This piece closes a dispenser's base from below, carries its electrics and sets the two side members square. Make 300 a year.

x from the centre line, y from the front face:
- Sides: inner faces x ±200, y 50 to 577. Their ledges have, at x ±182, M4 threads at y 68, 220, 390, 560; M6 threads for feet at y 105, 515; 6 mm dowels at y 150, 470.
- Dowel distances scatter by 0.2 along y and 0.25 across.
- Ahead of y 50 the opening is x ±226, from y 9.
- Supply: own M4 threads, 50 x 150 about (107, 355).
- Drivers: M4, 111 apart in y, about x −125, y 235, 365, 495.
- Filter (130, 510) and relay (125, 170): M4, 60 apart in x.
- Board: six 10 mm spacers about (−3, 130), at (±75, ±45), (0, ±33).
- Three M4 earth studs.
- A 60 mm fan draws air from below.

A flat plate does all of this, so it is laser-cut from 4 mm galvanised steel. At that thickness an M4 thread has nearly six pitches. The drivers, filter and relay therefore screw straight into the plate, with no nuts underneath. Spacers and earth studs are clinched into plain holes.

Four round dowel holes would fight the scatter between the sides. Only the left front hole is round, reamed to 6.04 mm. The left rear one is an 8 x 6.25 mm slot along the side, which gives 1 mm of room each way against 0.2. The two on the right are the same slots turned across, so they take up the 0.25 in width while their 6.25 mm keeps the sides square.

Eleven slots of 44 x 5 mm let in the cooling air. Together they open about 2,400 mm², close to the area of the 60 mm fan. The outline stays 0.3 to 1 mm clear of its neighbours.

The part in build123d (millimetres):

```python
"""Floor."""

import math
from functools import cache
from build123d import *

RIGHT = (1, 0, 0)
BACK = (0, 1, 0)
UP = (0, 0, 1)
DOWN = (0, 0, -1)
HANGING = (Align.CENTER, Align.CENTER, Align.MAX)
BOTH = (-1, 1)
PITCH = {3: 0.5, 4: 0.7, 5: 0.8, 6: 1}
TAP_DRILL = {3: 2.5, 4: 3.3, 5: 4.2, 6: 5}
CLEARANCE = {3: 3.4, 4: 4.5, 5: 5.5, 6: 6.6}
CLINCH_HOLE = 4.2  # self-clinching nuts and standoffs M3
LEAD_IN, SEAM = 0.5, 0.3
DOWEL_D = 6
DOWEL_SLIP = DOWEL_D + 0.04
BASE_W = 460
BASE_D = 580
FASCIA_D = 50
END_CAP_T = 4
FLOOR_T = 4
REAR_T = 3
SIDE_W = 30
INNER_W = BASE_W - 2 * SIDE_W
FASCIA_L = BASE_W - 2 * END_CAP_T
LEDGE_X, FLOOR_SCREW_Y, FOOT_Y, FLOOR_FRONT = 182, (68, 220, 390, 560), (105, 515), 10
FLOOR_DOWEL_Y = (150, 470)
FLOOR_DOWEL_SLOT = (8, DOWEL_D + 0.25)  # length and width
SUPPLY_AT = (107, 355)
SUPPLY_SCREWS = (50, 150)
DRIVER_X = -125
DRIVER_Y = {"X": 365, "Y": 495, "Z": 235}
DRIVER_SCREWS = 111
FILTER_AT = (130, 510)
RELAY_AT = (125, 170)
EAR_SCREWS = 60
FLOOR_STUDS = ((75, 535), (45, 520), (-110, 70))
STUD_D = 4
BOARD_AT = (-3, 130)
BOARD_SCREWS = [(x, s * y) for x, y in ((-75, 45), (0, 33), (75, 45)) for s in BOTH]


def at(point, out=UP):
    return Plane(origin=point, z_dir=out).location


def grid(x_pitch, y_pitch, x=0, y=0, z=0):
    """The four corners of a hole pattern."""
    return [(x + i * x_pitch / 2, y + j * y_pitch / 2, z) for i in BOTH for j in BOTH]


def outline(corners, radius=0.0):
    """A face through corners (a, b) or (a, b, radius)."""
    radii = [c[2] if len(c) > 2 else radius for c in corners]
    with BuildSketch() as face:
        Polygon(*[c[:2] for c in corners], align=None)
        for r in sorted(set(radii) - {0}, reverse=True):
            spots = [c[:2] for c, own in zip(corners, radii) if own == r]
            fillet([v for v in face.vertices() if any(math.dist((v.X, v.Y), s) < 1e-4 for s in spots)], r)
    return face.sketch


def mirrored(half):
    """The corners of a symmetric outline, from those of its right half."""
    return [*half, *[(-c[0], *c[1:]) for c in reversed(half)]]


def drilled(points, out, d, depth):
    """Holes from the face that looks along out."""
    with Locations(*[at(p, out) for p in points]):
        Cylinder(d / 2, depth, align=HANGING, mode=Mode.SUBTRACT)


def tapped(points, out, m, depth, blind=True):
    drilled(points, out, m, depth)
    if blind:
        drilled(points, out, TAP_DRILL[m], depth + 2.5 * PITCH[m])


def lead_in(points, out, d):
    with Locations(*[at(p, out) for p in points]):
        Cone(d / 2, d / 2 + LEAD_IN, LEAD_IN, align=HANGING, mode=Mode.SUBTRACT)


def reamed(points, out, d, depth):
    """Dowel holes, with a lead-in."""
    drilled(points, out, d, depth)
    lead_in(points, out, d)


def slotted(points, out, along, length, width, depth, radius=None):
    """Slots or, with a corner radius, windows."""
    with BuildSketch(*[Plane(p, along, out) for p in points]) as slots:
        if radius:
            RectangleRounded(length, width, radius)
        else:
            SlotOverall(length, width)
    extrude(slots.sketch, -depth, mode=Mode.SUBTRACT)


SUPPLY_HOLES = grid(*SUPPLY_SCREWS, *SUPPLY_AT)
BOARD_HOLES = [(BOARD_AT[0] + x, BOARD_AT[1] + y, 0) for x, y in BOARD_SCREWS]
LEDGE_HOLES = [(s * LEDGE_X, y, 0) for s in BOTH for y in FLOOR_SCREW_Y]
FOOT_HOLES = [(s * LEDGE_X, y, 0) for s in BOTH for y in FOOT_Y]
GEAR_HOLES = [*[(DRIVER_X, y + s * DRIVER_SCREWS / 2, 0) for y in DRIVER_Y.values() for s in BOTH],
              *[(x + s * EAR_SCREWS / 2, y, 0) for x, y in (FILTER_AT, RELAY_AT) for s in BOTH]]


@cache
def make_floor():
    with BuildPart() as floor:
        half, ears = INNER_W / 2 - SEAM, FASCIA_L / 2 - 0.5
        extrude(outline(mirrored([(ears, FLOOR_FRONT), (ears, FASCIA_D - 0.5), (half, FASCIA_D - 0.5, 0), (half, BASE_D - REAR_T - 0.5)]), 2), FLOOR_T)
        drilled(LEDGE_HOLES + SUPPLY_HOLES, DOWN, CLEARANCE[4], FLOOR_T)
        drilled(FOOT_HOLES, DOWN, CLEARANCE[6], FLOOR_T)
        tapped(GEAR_HOLES, DOWN, 4, FLOOR_T, blind=False)
        # The left side's dowels locate the floor in a hole and a slot; the right side's, in two slots across, hold the base square
        reamed([(-LEDGE_X, FLOOR_DOWEL_Y[0], FLOOR_T)], UP, DOWEL_SLIP, FLOOR_T)
        slotted([(-LEDGE_X, FLOOR_DOWEL_Y[1], FLOOR_T)], UP, BACK, *FLOOR_DOWEL_SLOT, FLOOR_T)
        slotted([(LEDGE_X, y, FLOOR_T) for y in FLOOR_DOWEL_Y], UP, RIGHT, *FLOOR_DOWEL_SLOT, FLOOR_T)
        drilled(BOARD_HOLES, DOWN, CLINCH_HOLE, FLOOR_T)
        drilled([(*p, 0) for p in FLOOR_STUDS], DOWN, STUD_D, FLOOR_T)
        slotted([(x, 215, 0) for x in range(-50, 91, 14)], DOWN, BACK, 44, 5, FLOOR_T)  # cooling air
    return floor.part


result = make_floor()
```
